- Closes the motor well and cable box of a robot's turret against spatter and dust.
- Datum: waist axis, underside of the robot's foot z = 0; x forward, y left, mm.
- Box rim at z = 330, x -110 to 108, out to y = 204. From y = 32 outward it carries 3 mm sponge that wants squeezing by a third. Behind the motor well the turret is as high, without sponge. M5 threads at (-99, 83), (-58, 193), (68, 189), (96, 112).
- Motor on the waist axis: 130 square to z = 357, then 76 round to z = 395.
- Battery board on the turret's right cheek, up to z = 474. The cheek's face is at y = -72, leaning 0.6° to the left.
- Pedestal flank in front, from x = 74 at z = 330, leaning 3° to the back; its left side is at y = 27 at z = 366, and at y = 23 from z = 435 up. Shoulder ring, 274 across, about x = 185, z = 510, out to y = 26.
- The lower arm sweeps over y 88 to 192. It comes down to z = 336 at the box's back edge, and its underside rises forward, to z = 347 at x = -58: stay below it.
- Removed by hand for service. 400 a year.

The cover has to be flat under the arm, domed over the motor and tall beside the cheek. Moulding makes that in one piece with its fixings, and 400 a year can carry a tool. PC-ABS of class V0 does not keep burning when spatter lands on it. Walls are 3 mm.

The flat deck lies at z = 332 to 335, just under the arm's sweep. The screws' heads reach z = 341; the rearmost one under the arm, at x = -58, stays 5 mm clear. Over the motor the dome's inside reaches z = 400, 5 mm clear. The tower's roof falls 10° to the left, so spatter beads roll off. Dust stays on so flat a slope, and is wiped off.

Round each M5 hole a 2 mm collar stands on the box rim. It stops the screws there, so the 3 mm sponge is always squeezed to 2. Toward cheek, flank and shoulder ring the cover keeps a gap of at least 1 mm, and the tower's back wall stands 2 mm over the turret without sponge. Left open, these gaps would let dust in. From z = 366 to 440 the left wall also stands 3.5 to 6.6 mm wide of the flank's left side. If it ended 1 mm behind the flank, as it does higher up, spatter would get in. So from z = 366 to 460 it runs 12 mm further forward and laps the flank by 11 mm, which seats a foam cord with silicone over it. Once the cover is on, neutral-cure silicone closes all these gaps, over a foam cord where they are wider than 3 mm, and so closes the motor well; it is cut for service and laid anew. The mould parts on the rim. The tower's left wall and its edge toward the cheek lean by under a degree for release, and the front edge by 3°, where the two halves shut on each other. The lap overhangs the edge below it, so a slide in the mould, drawn forward, forms its underside.

The model, in FreeCAD:

```python
"""Turret cover."""

import math

import FreeCAD as App
import Part
from FreeCAD import Vector

SHOULDER_AHEAD, SHOULDER_HEIGHT = 185, 510
CLEARANCE = {3: 3.4, 4: 4.5, 5: 5.5, 6: 6.6, 8: 9, 10: 11, 12: 13.5, 16: 18, 20: 24}  # ISO 273
SHELL_WALL = 3  # of the moulded covers
SHUT_OFF = 3  # degrees that the faces lean where the mould's halves shut on each other


def polar(radius, angle):
    return radius * math.cos(math.radians(angle)), radius * math.sin(math.radians(angle))


def rounded(corners):
    """A polygon of (x, y, corner radius)."""
    points, arcs = [Vector(x, y, 0) for x, y, _ in corners], []
    for k, (point, (_, _, radius)) in enumerate(zip(points, corners)):
        back = (points[k - 1] - point).normalize()
        on = (points[(k + 1) % len(points)] - point).normalize()
        half = back.getAngle(on) / 2
        leg, inward = radius / math.tan(half), (back + on).normalize() * (radius / math.sin(half) - radius)
        arcs.append((point + back * leg, point + inward, point + on * leg))
    edges = []
    for k, (start, middle, end) in enumerate(arcs):
        edges.append(Part.LineSegment(arcs[k - 1][2], start).toShape())
        if corners[k][2]:
            edges.append(Part.Arc(start, middle, end).toShape())
    return Part.Face(Part.Wire(edges))


def oblong(x0, x1, y0, y1, radius=0):
    return rounded([(x0, y0, radius), (x1, y0, radius), (x1, y1, radius), (x0, y1, radius)])


def prism(face, z0, z1):
    """Extrudes a face from one height to another."""
    return face.translated(Vector(0, 0, z0)).extrude(Vector(0, 0, z1 - z0))


def trim(shape, point, normal):
    """Cuts off what lies beyond a plane, on the side that its normal points to."""
    beyond = Part.makeBox(2000, 2000, 1000, Vector(-1000, -1000, 0))
    beyond.Placement = App.Placement(point, App.Rotation(Vector(0, 0, 1), normal))
    return shape.cut(beyond)


RING = 274
RING_FAR = 26
CHEEK, CHEEK_LEAN, WELL_FRONT = -72, 0.6, 74
BOX_TOP = 330
BOX_SIDE = 204
BOX_PLAN = [(-110, 0, 12), (108, 0, 12), (104, 182, 20), (65, BOX_SIDE, 20), (-65, BOX_SIDE, 30), (-106, 182, 20)]
BOX_THREAD, BOX_SPOTS = 5, [(-99, 83), (-58, 193), (68, 189), (96, 112)]


def well_front(gap=0):
    """Where the cover's opening ends in the left flank: a point and the normal, which points to the back."""
    x, z = polar(1, SHUT_OFF)
    return Vector(WELL_FRONT - gap, 0, BOX_TOP), Vector(-x, 0, -z)


COLLAR = 10
COLLAR_HEIGHT = 2
SHELL_RIM, SHELL_GAP, SHELL_EDGE, SHELL_BLEND = BOX_TOP + COLLAR_HEIGHT, 1, 8, SHELL_WALL / 2
SHELL_BACK = [(-112, SHELL_RIM), (-34, 451), (-26.5, 590)]  # it follows the cheek's back
SHELL_LEFT, SHELL_ROOF, SHELL_FALL = 34, 576, 10  # the left wall laps the ring's rim, and the roof falls toward it by so many degrees
SHELL_LEFT_NORMAL = Vector(0, *polar(1, 0.8))
SHELL_BULGE = [(SHELL_RIM, -98, 72, 76), (363, -80, 71, 74), (403, -52, 46, 46)]  # over the J1 motor: height, back, front, left
SHELL_DECK = 40  # left of the pedestal the cover lies flat on the box from here on
SHELL_LAP, SHELL_LAP_SPAN = 12, (366, 460)  # how much further forward the left wall runs, to lap the flank, and between which heights; cord and silicone fill the gap


def cover_tower(wall=0):
    """The upright part of the turret's cover, too long at the front; with a wall, the room in it, which is open toward the cheek."""
    (x0, z0), (x1, z1), (x2, z2) = SHELL_BACK
    front = WELL_FRONT + 20
    side = -CHEEK + 20
    profile = rounded([
        (x0 + 1.2 * wall, z0, 0), (front, z0, 0), (front, z2, 0),
        (x2 + wall, z2, 0), (x1 + wall, z1 - 0.3 * wall, 80 + wall),
    ])
    profile.rotate(Vector(0, 0, 0), Vector(1, 0, 0), 90)
    profile.translate(Vector(0, side, 0))
    tower = profile.extrude(Vector(0, -2 * side, 0))
    tower = trim(tower, Vector(0, SHELL_LEFT - wall, z0), SHELL_LEFT_NORMAL)
    tower = trim(tower, Vector(0, CHEEK, SHELL_ROOF - wall), Vector(0, *polar(1, 90 - SHELL_FALL)))
    # the edges of the left wall and the roof, without those at the front, the cheek and the rim
    edges = []
    for edge in tower.Edges:
        c = edge.CenterOfMass
        if c.x < front - 1 and c.y > 1 - side and c.z > z0 + 1 and (c.y > 20 or c.z > 540):
            edges.append(edge)
    tower = tower.makeFillet(SHELL_EDGE - wall, edges)
    if wall:
        return trim(tower, Vector(0, CHEEK, SHELL_ROOF), Vector(0, *polar(1, -SHUT_OFF)) * -1)
    # the cheek's left face leans as the cover's draft does
    return trim(tower, Vector(0, CHEEK + SHELL_GAP, BOX_TOP), Vector(0, *polar(1, -CHEEK_LEAN)) * -1)


def cover_bulge(wall=0):
    sections = []
    for k, (z, back, front, left) in enumerate(SHELL_BULGE):
        section = oblong(back + wall, front - wall, wall, left - wall, 12 - wall)
        section.translate(Vector(0, 0, z - wall * k / 2))
        sections.append(section.OuterWire)
    bulge = Part.makeLoft(sections, True, True)
    top = SHELL_BULGE[-1][0] - wall
    edges = [edge for edge in bulge.Edges if abs(edge.CenterOfMass.z - top) < 0.01]
    return bulge.makeFillet(SHELL_BLEND + SHELL_WALL - wall, edges)


def cover_dome(wall=0):
    """Tower and bulge, blended into each other."""
    dome = cover_tower(wall).fuse(cover_bulge(wall)).removeSplitter()
    # the bulge comes out of the tower's left wall
    foot = Vector(0, SHELL_LEFT - wall, SHELL_RIM)
    edges = []
    for edge in dome.Edges:
        points = [edge.CenterOfMass] + [vertex.Point for vertex in edge.Vertexes]
        if (all(abs((point - foot).dot(SHELL_LEFT_NORMAL)) < 0.01 for point in points)
                and points[0].z > SHELL_RIM + 1
                and max(point.z for point in points) < SHELL_BULGE[-1][0] + 1):
            edges.append(edge)
    return dome.makeFillet(SHELL_BLEND + wall / 3, edges)


def turret_cover_body():
    deck = SHELL_RIM + SHELL_WALL
    body = cover_dome().fuse(prism(oblong(-130, 130, -100, 220), SHELL_RIM, deck)).removeSplitter()
    top = [face for face in body.Faces if abs(face.CenterOfMass.z - deck) < 0.01][0]
    inner = [wire for wire in top.Wires if not wire.isSame(top.OuterWire)][0]
    body = body.makeFillet(SHELL_BLEND + 0.5, inner.Edges)
    plan = prism(rounded(BOX_PLAN), SHELL_RIM, SHELL_ROOF)
    plan = plan.common(prism(oblong(-130, 130, SHELL_LEFT - 2, 220), SHELL_RIM, SHELL_ROOF))
    body = body.common(plan)
    body = body.fuse(cover_tower()).removeSplitter()
    return body.cut(cover_front())


def cover_front():
    """What the pedestal takes of the cover's front."""
    front = trim(prism(oblong(0, 130, -100, SHELL_DECK), BOX_TOP, 600), *well_front(SHELL_GAP))
    # leaves the left wall's lap
    point, normal = well_front(SHELL_GAP - SHELL_LAP)
    lap = trim(prism(oblong(0, 130, -101, SHELL_DECK + 1), *SHELL_LAP_SPAN), point, normal * -1)
    return front.cut(lap)


def turret_cover_room():
    # the roof ends at the shoulder ring
    ring = Part.makeCylinder((RING + 3 + 2 * SHELL_GAP) / 2, SHELL_LEFT - (CHEEK - 5),
                             Vector(SHOULDER_AHEAD, CHEEK - 5, SHOULDER_HEIGHT), Vector(0, 1, 0))
    z0, z1 = SHELL_ROOF - 31, SHELL_ROOF + 1
    inset = (z1 - z0) * math.tan(math.radians(SHUT_OFF))
    low = oblong(0, WELL_FRONT, CHEEK, RING_FAR + 1.6)
    high = oblong(inset, WELL_FRONT - inset, CHEEK + inset, RING_FAR + 1.6 - inset)
    low.translate(Vector(0, 0, z0))
    high.translate(Vector(0, 0, z1))
    ring = ring.common(Part.makeLoft([low.OuterWire, high.OuterWire], True, True))
    room = cover_dome(SHELL_WALL).fuse(ring).removeSplitter().cut(cover_front())
    holes = [Part.makeCylinder(CLEARANCE[BOX_THREAD] / 2, SHELL_WALL, Vector(x, y, SHELL_RIM)) for x, y in BOX_SPOTS]
    return room.multiFuse(holes)


def turret_cover_collars():
    collars = []
    for x, y in BOX_SPOTS:
        at = Vector(x, y, BOX_TOP)
        collar = Part.makeCylinder(COLLAR / 2, COLLAR_HEIGHT, at)
        collars.append(collar.cut(Part.makeCylinder(CLEARANCE[BOX_THREAD] / 2, COLLAR_HEIGHT, at)))
    return collars


cover = turret_cover_body().cut(turret_cover_room())
cover = cover.multiFuse(turret_cover_collars()).removeSplitter()

result = cover
Part.show(result)
```
